Cover for the open side of a toy robot's left hand, in the accent colour. It should read as a palm with a thumb at the front. Datum: the wrist axis; x points to the back of the hand.

1. Seen from the side, the hand's open edge runs down at x = -10.2 to 6.6 mm below the wrist. It then goes to x = -4 at 8.6 mm and x = 0.6 at 13.2 mm, and on straight down. The hand is about 23 mm wide.
2. A post in the hand, on its midline 13.2 mm down, ends at x = 2.9. It takes a 2.3 mm screw with a 4.4 mm head.
3. The forearm turns just above the wrist; the fingers sweep the space from 19.8 mm down. Behind the cover their upper end stays beyond x = 1.9 and swings in a 5 mm radius about the knuckle pin, which lies at x = 4.8, 21.8 mm down.
4. Load: 15 N on the thumb's tip.
5. 200,000 a year, indoor use.

A cover with a thumb in a second colour is a small ABS moulding, dyed through. The mould opens toward the palm side, with a slide for the gap behind the thumb's tip.

The plate is 1.5 mm thick and follows the hand's bent edge with 0.05 mm of gap. It is about 21 mm wide, inside the hand's outline, and ends 19.7 mm down, above the fingers. One screw holds it. A boss reaches in to the post, and a 4.9 mm well sinks the head, leaving 1.5 mm of plastic under it. The boss clears the upper end of the fingers by about 0.35 mm.

The thumb is part of the same piece, about 3 mm wide, and stands free over its last 3.8 mm. At the lower crease it is 5 mm thick, so 15 N x 3.4 mm gives about 7 MPa there when it is pushed sideways. Two shallow creases and a pad raised by 0.5 mm make it look like a hand.

The part in build123d (millimetres):

```python
"""Left palm."""

import math
from functools import cache
from build123d import *

DRAFT = 0.75  # bosses, ribs and pockets
CLEAR_D = 2.5
WELL_D = 4.9
WELL_BOSS_D = 7.2


def box(u0, u1, v0, v1, r=None):
    return [(u, v, r) if r else (u, v) for u, v in ((u0, v0), (u1, v0), (u1, v1), (u0, v1))]


def tan(degrees):
    return math.tan(math.radians(degrees))


HAND_X = -10.2  # the open side of the hand's back
PALM_LINE = [(HAND_X, -6.6), (-4, -8.6), (0.6, -13.2), (0.6, -19.7)]  # (x, z)
PALM_T, PALM_SCREW, PALM_SEAT = 1.5, (0, -13.2), 1.4
PALM_PAD, THUMB_CREASES = box(3.6, 9, -14.6, -9.4, 2.4), (-9.6, -13)  # (y, z); z
THUMB, THUMB_Y = [(-10.6, -3), (-13, -7, 2), (-13.6, -16.4, 2), (-9.8, -16.4, 1.5), (-7.6, -12.6), (-0.3, -12.6), (-4.5, -8)], (-10, -6.4)


def spot(axis, at, h):
    """The point at h along an axis, over a place given in the other two."""
    return Vector({"x": (h, *at), "y": (at[0], h, at[1]), "z": (*at, h)}[axis])


def rod(axis, at, start, end, d, draft=0):
    """A round bar of diameter d at its start, which narrows by its draft."""
    base, length = Plane(spot(axis, at, start), z_dir=spot(axis, (0, 0), end - start)), abs(end - start)
    return Solid.make_cone(d / 2, d / 2 - length * tan(draft), length, base) if draft else Solid.make_cylinder(d / 2, length, base)


def inset_corners(points, inset):
    """The corners of an outline, moved inward: one point for a sharp corner, the three of its arc for a round one."""
    flat = [Vector(*p[:2]) for p in points]
    turn = math.copysign(1, sum(a.cross(b).Z for a, b in zip(flat, flat[1:] + flat[:1])))
    corners = []
    for k, p in enumerate(flat):
        a, b = (p - flat[k - 1]).normalized(), (flat[(k + 1) % len(flat)] - p).normalized()
        bend = math.atan2(a.cross(b).Z, a.dot(b))
        inward = Vector(-(a + b).Y, (a + b).X).normalized() * turn
        p += inward * (inset / math.cos(bend / 2))
        if len(points[k]) == 2:
            corners.append([p])
            continue
        r = max(points[k][2] - inset * math.copysign(1, bend * turn), 0.2)
        leg = r * abs(math.tan(bend / 2))
        corners.append([p - a * leg, p + (b - a).normalized() * (r / math.cos(bend / 2) - r), p + b * leg])
    return corners


def contour(axis, points, h, inset=0):
    """A closed outline at height h; a third number in a point rounds that corner."""
    corners = [[spot(axis, (p.X, p.Y), h) for p in corner] for corner in inset_corners(points, inset)]
    edges = []
    for corner, following in zip(corners, corners[1:] + corners[:1]):
        if len(corner) == 3:
            edges.append(Edge.make_three_point_arc(*corner))
        edges.append(Edge.make_line(corner[-1], following[0]))
    return Wire(edges)


def prism(axis, points, start, end, draft=0, inset=0):
    """An outline drawn out from start to end, which narrows by its draft."""
    base = contour(axis, points, start, inset)
    if not draft:
        return Solid.extrude(Face(base), spot(axis, (0, 0), end - start))
    return Solid.make_loft([base, contour(axis, points, end, inset + abs(end - start) * tan(draft))], ruled=True)


def palm_face(depth):
    """All on the hand's side (+x) of a surface that lies this far from the hand's open edge, toward the palm."""
    line = [(HAND_X, 0), *PALM_LINE]
    return prism("y", [*line[:-1], (line[-1][0], -30), (20, -30), (20, 0)], -15, 15, 0, -depth)


@cache
def make_left_palm():
    with BuildPart() as palm:
        add(palm_face(PALM_T + 0.05))
        add(palm_face(PALM_T + 0.55) & prism("x", PALM_PAD, 3, -16, 1))
        add(prism("y", THUMB, *THUMB_Y) & prism("x", box(*THUMB_Y, -30, 0), 0, -16, 1.5))
        add([prism("x", box(THUMB_Y[0] - 1, THUMB_Y[1] + 1, z - 0.3, z + 0.3), THUMB[1][0] + 0.2, -16, -2) for z in THUMB_CREASES], mode=Mode.SUBTRACT)
        add(prism("x", box(-10.6, 10.6, PALM_LINE[-1][1], -1.4, 1.5), 3, -16, 1), mode=Mode.INTERSECT)
        add(palm_face(0.05), mode=Mode.SUBTRACT)
        add(rod("x", PALM_SCREW, PALM_SEAT + PALM_T, -8, WELL_BOSS_D, -DRAFT) & palm_face(PALM_T / 2))
        add([rod("x", PALM_SCREW, PALM_SEAT, -16, WELL_D, -DRAFT), rod("x", PALM_SCREW, 0, 5, CLEAR_D)], mode=Mode.SUBTRACT)
        add(prism("x", box(-1.5, 6, -5.6, -2.6, 0.8), HAND_X - PALM_T + 0.4, -16, -10), mode=Mode.SUBTRACT)
    return palm.part


result = make_left_palm()
```
